The hour hand of a three-hand watch is pushed onto a brass pipe that turns once in twelve hours, and must not slip when the hands are set or the watch is knocked. Taking heights outwards from the dial's face, the pipe's seat is 1.52 mm in diameter from 0 to 0.40 and rises from a 1.9 mm shoulder at 0; the minute hand's collar ends at 0.45 and its blade begins at 0.60. The hour marks start 10.5 mm from the centre, and the minute hand reaches 10.4 mm, so the two must be easy to tell apart. Output is 200,000 a year.

A thin blade gives too little grip on a pipe, so the hand has a collar. It is blanked from 0.15 mm brass C260 strip with the collar drawn from the same metal, then reamed to 1.50 mm and nickel plated.

Blade and collar together are 0.40 mm long and use the whole seat; the strip alone would hold on 0.15 mm. The 0.02 mm of interference stretches the thin collar past yield, and it grips by that.

Pushed home, the collar rests on the pipe's shoulder. The blade then runs 0.25 mm above the dial and 0.20 mm under the minute hand's blade.

The hand reaches 7.6 mm, well short of the minute hand. It tapers from 1.1 mm wide to 0.24 mm at the tip, with a short tail behind.

The part in CadQuery (millimetres):

```python
"""Hour hand. Z runs in towards the dial: 0 is the blade's outer face, 0.40 above the dial, and the collar ends at 0.40, on the pipe's shoulder."""

from math import asin, atan2, cos, degrees, hypot, radians, sin
import cadquery as cq

O = (0, 0)


def polar(r, angle, start=O):
    return (start[0] + r * cos(radians(angle)), start[1] + r * sin(radians(angle)))


def heading(a, b):
    return degrees(atan2(b[1] - a[1], b[0] - a[0]))


THIN = 0.15
HOUR_SEAT = 1.5
HOUR_COLLAR = 0.25


def link(a, ra, b, rb):
    """Two discs and the web between their tangents."""
    way, side = heading(a, b), 90 + degrees(asin((rb - ra) / hypot(b[0] - a[0], b[1] - a[1])))
    return (
        cq.Workplane("XY")
        .moveTo(*polar(ra, way + side, a))
        .threePointArc(polar(ra, way + 180, a), polar(ra, way - side, a))
        .lineTo(*polar(rb, way - side, b))
        .threePointArc(polar(rb, way, b), polar(rb, way + side, b))
        .close()
    )


seat = HOUR_SEAT
length = 7.5
width = 1.1
collar = HOUR_COLLAR

pointer = (
    cq.Workplane("XY")
    .circle(seat / 2 + 0.45)
    .extrude(THIN)
    .union(link((-1.5, 0), width / 2, (length, 0), 0.12).extrude(THIN))
    .union(cq.Workplane("XY").circle((seat + THIN) / 2).extrude(THIN + collar))
    .faces(">Z")
    .workplane(origin=(0, 0, 0))
    .hole(seat)
)

result = pointer
```
